Under the hinged lid of a vehicle body runs a ledge that takes the lid's seal, and that ledge is the part wanted, 40 a year. The body's steel walls are 777 mm apart inside, with 43.5 mm inside corner radii at the front; the hinge beam crosses 832.5 mm behind the front wall. With the lid shut, its underside is 20 mm above the ledge. All positions are from the walls' inner faces. The seal is 18 mm wide and lies 2.5 to 20.5 mm in. Two rubber buffers, 20 mm across with M6 studs, stand 31.5 mm from the sides and 88.5 mm from the front, and carry 150 N each. An M12 switch stands 31.5 mm from the left side, 168.5 mm from the front. The lid's lock, 19 mm across, comes down 56.5 mm behind the front wall, and its cam hooks forward under the ledge. Hands reach in past the edge.

Seal and buffer lie side by side, so the ledge must reach at least 41.5 mm in from the wall. I make it 42 mm all along. At the front that still leaves about 5 mm to the lock's barrel, and the cam has a full-width ledge to catch.

It is a flat U of 2 mm DC01, laser-cut in one piece so that the seal crosses no joint at the corners, and welded to the walls along its outer edge. The back stays open, because the hinge beam closes that side; the legs end 7 mm short of it. A buffer's 150 N acts 31.5 mm from the weld. Spread over some 80 mm of ledge, that is about 90 MPa.

The studs get 6.6 mm holes and the switch 12.5 mm. The inner edge is broken by 0.3 mm for the hands; the outer one stays square for the weld.

The part in build123d (millimetres):

```python
"""Front rim, where it lies in the vehicle: x = 0 is the body's middle, y = 0 its centre line and z = 0 the floor; the front is -x, the left side -y.
The front wall's inner face is at x = -688.5, the side walls' are at y = -388.5 and 388.5, and the ledge's top is at z = 338."""

from build123d import *

BODY_L, BODY_W, CORNER_R = 1380, 780, 45
DECK_Z, DECK_T = 360, 2
SKIRT_T = 1.5
SEAM_X, SEAM_GAP = 140, 6  # the gap behind the lid's rear edge
END_X, SIDE_Y = BODY_L / 2, BODY_W / 2
INNER_X, INNER_Y = END_X - SKIRT_T, SIDE_Y - SKIRT_T
UNDER_DECK = DECK_Z - DECK_T
LID_END = SEAM_X - SEAM_GAP / 2
SHEET_T = 2
EDGE_BREAK = 0.3  # on the cut edges of sheets and plates too large to tumble, where a hand meets them
FRONT_RIM_W = 42
BUFFER_H = 20
FRONT_RIM_Z = UNDER_DECK - BUFFER_H
LID_BUFFERS, LID_SWITCH = [(-600, s * 357) for s in (-1, 1)], (-520, -357)
CLEAR = {3: 3.4, 4: 4.5, 5: 5.5, 6: 6.6, 8: 9, 10: 11}  # ISO 273, medium
HIGH = (Align.CENTER, Align.CENTER, Align.MAX)


def holes(places, diameter, depth):
    with Locations(*places):
        Cylinder(diameter / 2, depth, align=HIGH, mode=Mode.SUBTRACT)


def break_edges(edges, size):
    """A size of 0 leaves them as the laser cuts them."""
    if size:
        chamfer(edges, size)


def outline(*corners):
    """A face through corners (x, y), or (x, y, radius) where they are rounded."""
    points = [c[:2] for c in corners]
    turning = sum(a[0] * b[1] - b[0] * a[1] for a, b in zip(points, points[1:] + points[:1]))
    with BuildSketch() as face:
        Polygon(*(points if turning > 0 else points[::-1]), align=None)
        for x, y, radius in (c for c in corners if len(c) > 2):
            fillet(face.vertices().sort_by_distance((x, y, 0))[0], radius)
    return face.sketch


def plan(x0, x1, inset=0, ends=(True, True)):
    """The body's outline between x0 and x1, inset from its sides; ends: which of the two has round corners."""
    y, radius = SIDE_Y - inset, (CORNER_R - inset,)
    front, rear = (radius if rounded else () for rounded in ends)
    return outline((x0, -y, *front), (x1, -y, *rear), (x1, y, *rear), (x0, y, *front))


edge_break = EDGE_BREAK

with BuildPart() as rim:
    with BuildSketch(Plane.XY.offset(FRONT_RIM_Z)):
        add(plan(-INNER_X, LID_END, SKIRT_T, (True, False)))
        add(plan(-INNER_X + FRONT_RIM_W, END_X, SKIRT_T + FRONT_RIM_W), mode=Mode.SUBTRACT)
    extrude(amount=-SHEET_T)
    inner = rim.edges().filter_by(Plane.XY).filter_by(lambda edge: abs(edge.center().Y) < INNER_Y - FRONT_RIM_W / 2 and edge.center().X > FRONT_RIM_W / 2 - INNER_X)
    break_edges(inner, edge_break)  # the outer edge is welded to the walls
    holes([Pos(x, y, FRONT_RIM_Z) for x, y in LID_BUFFERS], CLEAR[6], SHEET_T)
    holes([Pos(*LID_SWITCH, FRONT_RIM_Z)], 12.5, SHEET_T)

result = rim.part
```
